Pipes are wanted for three places round an evaporator, one for each, 3,000 a year in all:
- **Coil inlet to wall passage.** The coil tube has an 8.03 mm bore and lies 32 mm in front of the wall. The passage's axis is 24 mm beyond the tube's end. The wall is 51.5 mm thick, its passage 8.5 mm in bore. Behind it come a 9 mm insulating collar and a fitting that grips 7 mm of pipe.
- **Coil outlet to accumulator.** The vessel stands upright, 120 mm high, its lower neck 24 mm beyond the tube's end and 30 mm above the tube's axis. The pipe should stand at least 60 mm up inside, so that liquid collects round it.
- **Accumulator's top neck to a second passage**, 24 mm above the neck's mouth.
- Sockets are 10 mm deep, for 7.94 mm pipe.
- R600a at up to 1 MPa, and condensate.

All three places turn through a right angle and share the 24 mm offset, so a single pipe with unequal legs can serve them. It is 7.94 x 0.75 mm copper tube, bent once and brazed or gripped at its ends.

The short leg is 34 mm to the corner: the 24 mm offset plus 10 mm in the socket. The long leg is 100 mm. Through the wall it needs 32 + 51.5 + 9 + 7 = 99.5 mm. In the accumulator the same leg rises 70 mm above the vessel's bottom, more than the 60 mm asked.

The bend's 20 mm radius is 2.5 diameters. It leaves 14 mm of the short leg straight, so the socket's 10 mm stays round and the brazing gap even.

One part number also means one bender setting, and no wrong pipe to pick at the bench.

The part in OpenSCAD (millimetres):

```openscad
// Elbow.

$fn = 96;

LINER_Y = 490;
COIL_OUT = 32;
SMALL_TUBE = 7.938;
TUBE_WALL = 0.75;
TUBE_R = 20;
SOCKET = 10;
TUBE_END = 188;
TAIL_X = 212;
TAIL_Y = 558;
ELBOW_LEG = TAIL_X - TUBE_END + SOCKET;
ELBOW_DROP = TAIL_Y + COIL_OUT - LINER_Y;
eps = 0.01;

// Solid rod along the elbow's path, longer by extra at both ends
module rod(d, extra = 0) {
    // Level leg
    translate([-ELBOW_LEG - extra, 0, 0])
        rotate([0, 90, 0])
            cylinder(d = d, h = ELBOW_LEG - TUBE_R + extra + eps);

    // Bend
    translate([-TUBE_R, 0, -TUBE_R])
        rotate([90, 0, 0])
            rotate_extrude(angle = 90)
                translate([TUBE_R, 0])
                    circle(d = d);

    // Upright leg
    translate([0, 0, -ELBOW_DROP - extra])
        cylinder(d = d, h = ELBOW_DROP - TUBE_R + extra + eps);
}

difference() {
    rod(SMALL_TUBE);
    rod(SMALL_TUBE - 2 * TUBE_WALL, extra = eps);
}
```
